Design the push link between a hand lever's crank and the boom of a cardboard toy arm.

Datum is the boom pin, with x toward the crank pin at x = 154. Both pins are posts with 5 mm barrels. The link runs in a lane 2 mm wide, between the boom's side or a stop arm on the inside and the lever on the outside. With the arm drawn back, the link's lower edge, 9.5 mm below the pin line, lands on the edge of a card wall from x = 115 to 138. It must be straight there.

Inboard of the lane, the turning boom sweeps out to x = 37. From there to x = 109, where the stop arm crosses the lower edge with the arm drawn back, there are 8 mm free, but nothing may hang below the lower edge.

If the jaws are blocked at the start of the stroke, a 10 N push on the lever puts 39 N of compression into the link. Yearly need: 20,000.

A flat strip 154 mm long and 1.5 mm thick would carry a pull of that size easily, but bows sideways when pushed. The lane leaves no room for a second ply, so the stiffness has to come from a fold.

The link is a strip of 1.5 mm card, 19 mm wide with round ends and its flutes lengthwise. Between x = 42 and 107 its lower edge is folded inward as a flange. There the section is 7 mm deep across the weak direction instead of 1.5 mm. The flange starts 5 mm beyond the boom's sweep, and ends 2 mm before the stop arm and 8 mm before the wall on which the link rests. Its outer face is flush with the strip's edge, so nothing hangs lower.

Reliefs of 1.5 mm at both ends of the flange let it fold without tearing the strip. The pin holes are 5.3 mm. A steel-rule die cuts the outline and creases the flange in one stroke.

The part in CadQuery (millimetres):

```python
"""Reach link, drawn lying flat: the boom pin is at the origin, the lower edge is toward -y (FRONT), and inboard is -z (DOWN)."""

from math import cos, radians, sin
import cadquery as cq

T = 1.5
CREASE_R = T  # inside radius of every fold
FOLD = CREASE_R + T  # from a fold's outer corner to where the flat begins
RELIEF = 1.5  # beside a flap that is cut out of a panel
LINK_W = 19
PIVOT_D = 5.3
REACH_LINK_L = 154
LINK_FLANGE, LINK_FLANGE_W = (42, 107), 4  # on the reach link's inner side, against buckling

root = FOLD - LINK_W / 2
flange_l = LINK_FLANGE[1] - LINK_FLANGE[0]

link = (
    cq.Workplane("XY")
    .moveTo(REACH_LINK_L / 2, 0)
    .slot2D(REACH_LINK_L + LINK_W, LINK_W)
    .extrude(T)
    .faces(">Z")
    .workplane(origin=(0, 0, 0))
    .pushPoints([(0, 0), (REACH_LINK_L, 0)])
    .hole(PIVOT_D)
)

notch = (
    cq.Workplane("XY")
    .box(flange_l + 2 * RELIEF, LINK_W + root, T, centered=False)
    .translate((LINK_FLANGE[0] - RELIEF, -LINK_W, 0))
)

# the fold and the flat beyond it
crease_z = T - FOLD
outer_y = -LINK_W / 2
inner_y = outer_y + T
c, s = cos(radians(45)), sin(radians(45))
flange = (
    cq.Workplane("YZ", origin=(LINK_FLANGE[0], 0, 0))
    .moveTo(root, T)
    .threePointArc((root - FOLD * c, crease_z + FOLD * s), (outer_y, crease_z))
    .lineTo(outer_y, crease_z - LINK_FLANGE_W)
    .lineTo(inner_y, crease_z - LINK_FLANGE_W)
    .lineTo(inner_y, crease_z)
    .threePointArc((root - CREASE_R * c, crease_z + CREASE_R * s), (root, 0))
    .close()
    .extrude(flange_l)
)

result = link.cut(notch).union(flange)
```
